- The visible skin round the lower half of an indoor robot. It comes down over the finished frame.
- Datum: the bumper's top edge, on the robot's centre; x across, y along.
- Frame inside it: 447 x 706 mm, corner radius 37 mm. Outer limit: the bumper, 477 x 736 mm.
- Upper edge at 215 mm, level with a 1.5 mm ledge that is welded in.
- Eight ultrasonic sensors at 48 mm height: on the ends at x = ±74, on the sides at y = ±182. Each looks out through 30 x 15 mm and hangs on two 3 mm studs, 45 mm apart.
- Charging block at the rear, centred at 125 mm: a boss of 78 x 54 mm passes through, with M3 screws from inside on 90 x 54 mm.
- Knocks from trolleys and feet; wiped with cleaners; hands touch its edges.
- 150 a year.

A skin this size could be formed in plastic, but 150 a year must then pay for a large tool. I use 1.5 mm DC01 sheet: a strip about 2.26 m long, laser-cut flat with all openings, rolled round four 40 mm corners and closed by one weld at the rear, ground flush.

At 453 x 712 mm outside it clears the frame by 1.5 mm all round, enough for a rolled and welded ring to slide down, and stays 12 mm behind the bumper.

Sensor openings are slots with fully round ends, flanked by 3 mm holes for the studs. The charging boss gets 0.5 mm of play on each side, and its screws 3.4 mm holes. The cut edges are broken 0.3 mm for hands and for the paint, while the small screw and stud holes stay sharp.

The part in CadQuery (millimetres):

```python
"""Lower shell. Its z = 0 is the bumper's top edge; the heights named below count from the floor, 59 mm further down."""

import math
import cadquery as cq

WIDTH, LENGTH, CORNER = 453, 712, 40  # the shell's outside, seen from above
SKIN = 1.5  # sheet of the shell
EDGE_BREAK = 0.3  # on the cut edges that a hand meets
BUMPER_TOP = 59
LOWER_TOP = 274
SONAR_Z, SONAR_SIDE, SONAR_END = 107, 182, 74
SONAR_OPENING, SONAR_STUDS = (30, 15), 45
CHARGE_Z = 184
CHARGE_BOSS = (78, 54, 4)
CHARGE_SCREWS = (90, 54)
PASS = {2.5: 2.9, 3: 3.4, 4: 4.5, 5: 5.5, 6: 6.6, 8: 9}  # clearance holes, ISO 273

HEIGHT = LOWER_TOP - BUMPER_TOP
SONARS = (("XZ", SONAR_END), ("YZ", SONAR_SIDE))  # each pair of openings runs through both opposite walls


def row(dx):
    return [(dx / 2, 0), (-dx / 2, 0)]


def block(inset=0):
    """The shell's outline seen from above, so much further in, at full height."""
    return (
        cq.Workplane("XY")
        .rect(WIDTH - 2 * inset, LENGTH - 2 * inset)
        .extrude(HEIGHT)
        .edges("|Z")
        .fillet(CORNER - inset)
    )


def sonar_plane(name):
    return cq.Workplane(name, origin=(0, 0, SONAR_Z - BUMPER_TOP))


def is_cut_edge(edge):
    """The rims and openings, without the edges across the sheet and up the walls."""
    return not any(math.isclose(edge.Length(), length, abs_tol=0.01) for length in (SKIN, HEIGHT))


part = block().cut(block(SKIN))

for name, along in SONARS:
    part = part.cut(
        sonar_plane(name).pushPoints(row(2 * along)).slot2D(*SONAR_OPENING).extrude(LENGTH, both=True)
    )

charger = cq.Workplane("XZ", origin=(0, LENGTH / 2, CHARGE_Z - BUMPER_TOP))
part = part.cut(
    charger.rect(CHARGE_BOSS[0] + 1, CHARGE_BOSS[1] + 1).extrude(SKIN).edges("|Y").fillet(5.5)
)

part = part.edges().filter(is_cut_edge).chamfer(EDGE_BREAK)

# holes for screws and studs stay sharp
for name, along in SONARS:
    studs = [(x + dx, 0) for x, _ in row(2 * along) for dx, _ in row(SONAR_STUDS)]
    part = part.cut(sonar_plane(name).pushPoints(studs).circle(1.5).extrude(LENGTH, both=True))

part = part.cut(
    charger.rect(*CHARGE_SCREWS, forConstruction=True).vertices().circle(PASS[3] / 2).extrude(SKIN)
)

result = part
```
